Behind the first gear stage of a reducer, a cover must shut in the input bearing and keep the grease from the motor. Stations run forward from the face on which the cover rests.

- Motor plate: a 23.98 mm boss, 1.63 mm high, centres the cover. Three M2 threads lie evenly on a 32 mm circle.
- Input bearing: outside 19 mm, front face at 1.73 mm. Its outer ring has a 16.4 mm bore, its inner ring is 12.9 mm across and turns.
- A 12 mm sleeve turns through the cover at 3,000 rpm, sealed by a 12 × 16 × 3 lip seal.
- A thrust washer, 18.6 × 38.6 × 0.3 mm, lies flat against the front; the carrier plate beyond it starts at 3.8 mm and has an 18.4 mm bore.
- The sun's teeth start at 5.4 mm.
- The ring around it has a 39 mm bore.
- Needed: 1,500 a year.

The thrust washer needs a flat seat, so the disc is 3.3 mm thick and its three M2 screws are countersunk. With the 0.3 mm washer on it, 0.2 mm remains before the carrier plate.

The seal is 3 mm wide and does not fit within the disc. It sits in an 18 mm nose that reaches through the washer into the carrier plate's bore. The nose ends at 5.13 mm, short of the sun's teeth, and has 1 mm of wall round the seal.

From behind, a 24 mm recess fits over the boss. Its floor at 1.78 mm leaves the bearing 0.05 mm of end play. The opening there is 14.5 mm, so it stops the outer ring and the seal but clears the turning inner ring.

C45 is enough, as the loads are small. The recess and seal seat are turned from each side, the holes are drilled in a jig, and the piece is blackened.

CAD program (CadQuery, mm):

```python
"""Input flange. Screwed to the motor plate: it shuts the input bearing in, carries the lip seal and backs the rear thrust washer."""

import cadquery as cq

LENGTH = 64
LEAD = 0.3

PLANETS = 3
PLANET_ANGLES = [90 + 360 / PLANETS * k for k in range(PLANETS)]
POST_ANGLES = [a + 180 / PLANETS for a in PLANET_ANGLES]
WASHER_T = 0.3
PLANET_PLAY = 0.15
# web: carrier in front of the planets; plate: carrier plate behind them
FIRST_WIDTH, FIRST_WEB, FIRST_PLATE = 5.9, 2, 1.8
SECOND_WIDTH, SECOND_WEB, SECOND_PLATE = 12, 3, 2.1
FIRST_WINDOW = FIRST_WIDTH + 2 * WASHER_T + PLANET_PLAY
SECOND_WINDOW = SECOND_WIDTH + 2 * WASHER_T + PLANET_PLAY
THRUST_GAP = 0.5
FRONT_BEARING_WIDTH, BEARING_SUNK = 9, 0.3
REAR_BEARING_WIDTH = 7  # 6804-2RS; its contact seals keep the grease in
PRELOAD = 0.07  # each inner ring is drawn in by its end play and 0.02 more, about 250 N
RIB_T = 1.6
ABUT_H = 0.4
INPUT_BEARING_WIDTH, BEARING_PLAY = 5, 0.05  # 6800-2RS, shut in between the motor plate's lip and the input flange
LIP_T = 0.6
BOSS_D = 24
INPUT_FLANGE_D, INPUT_FLANGE_T, NOSE_D = 38.5, 3.3, 18
FLANGE_SCREW_HOLE, FLANGE_SCREW_SEAT = 2.2, 4.8
FLANGE_CIRCLE = 32
SEAL_D = 16
SEAL_W = 3
SEAL_STOP_D = 14.5
SEAL_STOP_T = 0.35
COLLAR_W = 5.5
COLLAR_BACK = 3.5
COLLAR_ROOM = 0.3
Z_MOTOR = -LENGTH
Z_RIB = -BEARING_SUNK - FRONT_BEARING_WIDTH
Z_REAR_BEARING = Z_RIB - RIB_T - REAR_BEARING_WIDTH
Z_ABUT = Z_REAR_BEARING + PRELOAD
Z_WEB_2 = Z_ABUT - ABUT_H - SECOND_WEB
Z_PLATE_2 = Z_WEB_2 - SECOND_WINDOW - SECOND_PLATE
Z_WEB_1 = Z_PLATE_2 - THRUST_GAP - FIRST_WEB
Z_PLATE_1 = Z_WEB_1 - FIRST_WINDOW - FIRST_PLATE
Z_INPUT_FLANGE = Z_PLATE_1 - THRUST_GAP - INPUT_FLANGE_T
Z_COLLAR = Z_MOTOR + COLLAR_BACK
Z_LIP = Z_COLLAR + COLLAR_W + COLLAR_ROOM
Z_INPUT_BEARING = Z_LIP + LIP_T
Z_SLEEVE = Z_INPUT_BEARING + INPUT_BEARING_WIDTH
Z_BEARING_STOP = Z_SLEEVE + BEARING_PLAY
Z_SEAL = Z_BEARING_STOP + SEAL_STOP_T
FLANGE_STATIONS = [z - Z_INPUT_FLANGE for z in (Z_BEARING_STOP, Z_SEAL, Z_SEAL + SEAL_W)]


stop, seal, nose = FLANGE_STATIONS
flange = (
    cq.Workplane("XZ")
    .polyline([
        (BOSS_D / 2, 0),
        (INPUT_FLANGE_D / 2, 0),
        (INPUT_FLANGE_D / 2, INPUT_FLANGE_T),
        (NOSE_D / 2, INPUT_FLANGE_T),
        (NOSE_D / 2, nose),
        (SEAL_D / 2, nose),
        (SEAL_D / 2, seal),
        (SEAL_STOP_D / 2, seal),
        (SEAL_STOP_D / 2, stop),
        (BOSS_D / 2, stop),
    ])
    .close()
    .revolve(360, (0, 0, 0), (0, 1, 0))
)

# lead chamfers: bearing boss, flange rim, both edges of the nose
flange = flange.faces("<Z").edges(cq.selectors.RadiusNthSelector(0)).chamfer(LEAD)
flange = flange.faces("|Z").faces(">Z[-2]").edges(cq.selectors.RadiusNthSelector(-1)).chamfer(LEAD)
flange = flange.faces(">Z").edges().chamfer(LEAD)

# screw holes
flange = (
    flange.copyWorkplane(cq.Workplane("XY", origin=(0, 0, INPUT_FLANGE_T)))
    .polarArray(FLANGE_CIRCLE / 2, POST_ANGLES[0], 360, PLANETS)
    .cskHole(FLANGE_SCREW_HOLE, FLANGE_SCREW_SEAT, 90)
)

result = flange
```
